- The pin of a small push valve that lets air out of a tyre gauge's passage. Pressure side inward, finger side outward.
- Datum: the housing's mounting shoulder, z outward, mm.
- Housing: 3.8 bore from z -6.5 to 1. At its inner end a 118° cone opens to 5.6 at z -7.
- O-ring 2x1.5, centred at z -7.05, seals on that cone when the pin is pulled outward.
- Button: has a 2.5 H7 hole, 5 deep, and its inner face must sit at z 6.5. It moves inward 1.5. A spring pushes it outward with 4 to 6 N, and escaping air with up to 31 N; the joint must hold both for good.
- The assembled valve enters through an M8x1 tapped hole, 6.9 clear.
- 11 bar, proof 13; damp, oily air. 200,000 a year.

The pin has to seal by its inner end and be joined to the button from the outer end, so it is a headed rod, turned from C360 brass in one set-up.

A 5.2 mm head passes the tapped hole and backs the O-ring. The groove is 2 mm across and 1.6 wide. Above it the pin is 3.3 mm, which leaves 2.8 mm² in the housing's bore for the escaping air.

At z 6.5 it steps down to a shoulder. The button is pressed home against this, so the shoulder, not the press, sets the stroke. The end is 2.523 mm, held to js7. In an H7 hole it is 0.008 to 0.028 mm tight, so it needs no adhesive. It is 4 mm long in a 5 mm hole, so it can't bottom first. A 0.3 mm chamfer starts it.

CAD program (CadQuery, mm):

```python
"""Bleed pin."""

import cadquery as cq

PIN_CHAMFER = 0.3
CORD, SQUEEZE = 1.5, 0.2  # O-rings
SQUEEZED = CORD * (1 - SQUEEZE)
BLEED_HEX_L = 9
BLEED_STROKE = 1.5
BLEED_THREAD_L = 7
BUTTON_SHANK_L = 4
BUTTON_HOLE_L = 5
PIN_D, PIN_HEAD_D, PIN_HEAD_H, PIN_GROOVE_D, PIN_GROOVE_W = 3.3, 5.2, 1.2, 2, 1.6
PIN_END_D, PIN_FIT = 2.5, 0.023  # an H7/u7 fit; the button is pressed home, oiled, on the pin's shoulder, which sets the stroke
BLEED_RING_Z = -BLEED_THREAD_L - 0.05
BUTTON_Z = BLEED_HEX_L + BLEED_STROKE - BUTTON_SHANK_L
PIN_TOP = BUTTON_Z + BUTTON_HOLE_L - 1


def section(points):
    """Half the section of a round piece about Z, from (diameter, z) corners."""
    return cq.Workplane("XZ").polyline([(d / 2, z) for d, z in points]).close()


PIN_GROOVE_Z = BLEED_RING_Z - SQUEEZED / 2

pin = (
    section([(0, PIN_GROOVE_Z - PIN_HEAD_H), (PIN_HEAD_D, PIN_GROOVE_Z - PIN_HEAD_H), (PIN_HEAD_D, PIN_GROOVE_Z), (PIN_GROOVE_D, PIN_GROOVE_Z), (PIN_GROOVE_D, PIN_GROOVE_Z + PIN_GROOVE_W),
             (PIN_D, PIN_GROOVE_Z + PIN_GROOVE_W), (PIN_D, BUTTON_Z), (PIN_END_D + PIN_FIT, BUTTON_Z), (PIN_END_D + PIN_FIT, PIN_TOP), (0, PIN_TOP)])
    .revolve(360, (0, 0, 0), (0, 1, 0))
    .faces(">Z").edges().chamfer(PIN_CHAMFER)
)

result = pin
```
